- Holds a small satellite antenna up at the front of a field robot, clear of the frame.
- Datum: top face of a 20 mm wide cross rail, on the post's upright axis.
- At 0: the rail has a 5.5 mm hole on the axis, open to an M5 screw from below that reaches 11.5 mm above the rail.
- At 65 mm up: a level strut, 20 x 20, butts against the front face. Its end has an M5 thread on its axis and can only be reached from behind, through the post.
- At 245 mm up: a 3 mm steel plate lies on the post, with one 5.5 mm hole on the axis. It carries the antenna 40 mm ahead.
- Plate and antenna weigh about 0.1 kg. Allow for a 50 N knock at the top.
- Outdoors, with rain and mud.
- Ten a year.

The post needs a thread at each end, a cross hole between them, and little strength. Aluminium profile 20 x 20 brings its own core hole of 4.2 mm, the tap drill for M5, so both ends are only tapped, 14 mm deep. It is sawn to 245 mm and anodised.

The strut's screw comes from the rear face at 65 mm. Its head lies in a 9 mm counterbore, 6.5 mm deep, so it seats on the profile's core and not on the slot's thin lips. The remaining 13.5 mm lets an M5 x 25 screw reach 11.5 mm into the strut.

A 50 N knock at the top acts 180 mm above the strut. That is 9 N m, or roughly 15 MPa at the cross hole, which is low for 6063-T6.

The model, in CadQuery:

```python
"""Puck post."""

import cadquery as cq

BAR = 20
BAR_CORNER = 2
SLOT, SLOT_LIP, SLOT_WIDE, SLOT_WALL, SLOT_FLOOR, SLOT_DEEP = 5.2, 1.8, 11.8, 1, 4.6, 6.35
CORE = 4.2  # the core hole is the M5 tap's drill size
END_THREAD = 14
SINK, SINK_DEEP = 9, 6.5  # screw heads lie sunk on the profile's core
M5_HOLE = 5.5
LOWER_Z, POST = 290, 125
UPPER_Z = LOWER_Z + POST + BAR
UPPER_TOP = UPPER_Z + BAR / 2
BRIDGE_Z = 510
PUCK_POST = 245

face = BAR / 2
half = [
    (face - SLOT_DEEP, SLOT_FLOOR / 2),
    (face - SLOT_LIP - SLOT_WALL, SLOT_WIDE / 2),
    (face - SLOT_LIP, SLOT_WIDE / 2),
    (face - SLOT_LIP, SLOT / 2),
    (face, SLOT / 2),
]
slot = (
    cq.Workplane("XY")
    .polyline([(x, -y) for x, y in half] + half[::-1])
    .close()
    .extrude(PUCK_POST)
)

piece = cq.Workplane("XY").rect(BAR, BAR).extrude(PUCK_POST).edges("|Z").fillet(BAR_CORNER)
for turn in (0, 90, 180, 270):
    piece = piece.cut(slot.rotate((0, 0, 0), (0, 0, 1), turn))
piece = piece.faces(">Z").workplane(origin=(0, 0, PUCK_POST)).hole(CORE)

# sunk screw
piece = (
    piece.copyWorkplane(cq.Workplane("ZY", origin=(-face, 0, BRIDGE_Z - UPPER_TOP)))
    .pushPoints([(0, 0)])
    .cboreHole(M5_HOLE, SINK, SINK_DEEP, BAR)
)

# tapped ends
for end, height in (("<Z", 0), (">Z", PUCK_POST)):
    piece = piece.faces(end).workplane(origin=(0, 0, height)).hole(5, END_THREAD)

result = piece
```
